Five insulated power semiconductors in a server power supply lose 38 W together and need cooling in a forced stream of 35 °C air, which runs along the row. Aim for a mounting face below 85 °C. From the row's front end the devices are centred at 11, 28.5, 41, 53.5 and 66 mm; the first is 22 mm wide and loses 14 W, the others are 10 mm wide and lose 6 W each. M3 screws hold them and enter 4 to 5 mm. Two M2.5 studs with 5 mm of thread rise from the board at 22.5 and 59.8 mm, 2.5 mm behind the mounting face, with collars 3 mm high. There is room for 75 mm of length, 18.9 mm of depth behind the mounting face and 29 mm of height above the collars. Yearly volume is 200,000.

Air along the row means fins along the row, which is just what an extrusion gives. I use aluminium 6063-T6, sawn to 71.5 mm, then drilled and tapped.

The base is 5 mm thick. It spreads the first device's 14 W, holds the full length of the M3 threads, and leaves room for the stud holes in its lower edge. Ten fins 0.9 mm thick and 13 mm deep fill the 27.4 mm height, with 2 mm gaps. Their sides offer 10 × 2 × 13 × 71.5 = 18,600 mm². I estimate 1 W/K in the ducted stream, so 38 W raises the sink about 38 K, to 73 °C; that needs a test.

The device holes lie 16.6 mm up, midway between two fins, so the drill breaks out into a gap and only nicks the fins' roots. The stud holes fall between the device holes along the length and don't meet them.

The part in CadQuery (millimetres):

```python
"""Heat sink. Origin: the lower front corner of the mounting face. The insulated packs lie straight on it, in thermal grease."""

import cadquery as cq

SCREW_D = 2.5
SINK_X, SINK_Y, SINK_H, SINK_BASE = (56.5, 128), (13, 31), 27.4, 5
SINK_LIFT = 3  # it stands on two studs, clear of the board's mains pads
FINS, FIN_T = 10, 0.9
FIN_PITCH = (SINK_H - FIN_T) / (FINS - 1)
MOUNT_Z = SINK_LIFT + SINK_H / 2 + FIN_PITCH  # the semiconductors' screw holes end between two fins
SEATS = {
    "bridge": [(67.5, SINK_Y[0])],
    "switch": [(x, SINK_Y[0]) for x in (85, 110, 122.5)],
    "diode": [(97.5, SINK_Y[0])],
    "sink stud": [(x, SINK_Y[0] + SINK_BASE / 2) for x in (79, 116.3)],
}
DEVICES = [x for kind in ("bridge", "switch", "diode") for x, _ in SEATS[kind]]

length = SINK_X[1] - SINK_X[0]

sink = (
    cq.Workplane("YZ")
    .rect(SINK_BASE, SINK_H, centered=False)
    .extrude(length)
    .pushPoints([(0, k * FIN_PITCH) for k in range(FINS)])
    .rect(SINK_Y[1] - SINK_Y[0], FIN_T, centered=False)
    .extrude(length)
)

# fin roots, then fin tips and the corners of the mounting face
sink = sink.edges("|X").edges(">>Y[1]").fillet(0.8)
sink = sink.edges("|X").edges("<Y or >Y").fillet(0.4)

# semiconductor screws, from the mounting face
sink = (
    sink.copyWorkplane(cq.Workplane("XZ"))
    .pushPoints([(x - SINK_X[0], MOUNT_Z - SINK_LIFT) for x in DEVICES])
    .hole(2 * 1.5, SINK_BASE + 1)
)

# studs, from below
sink = (
    sink.copyWorkplane(cq.Workplane("XY"))
    .pushPoints([(x - SINK_X[0], y - SINK_Y[0]) for x, y in SEATS["sink stud"]])
    .circle(SCREW_D / 2)
    .cutBlind(6)
)

result = sink
```
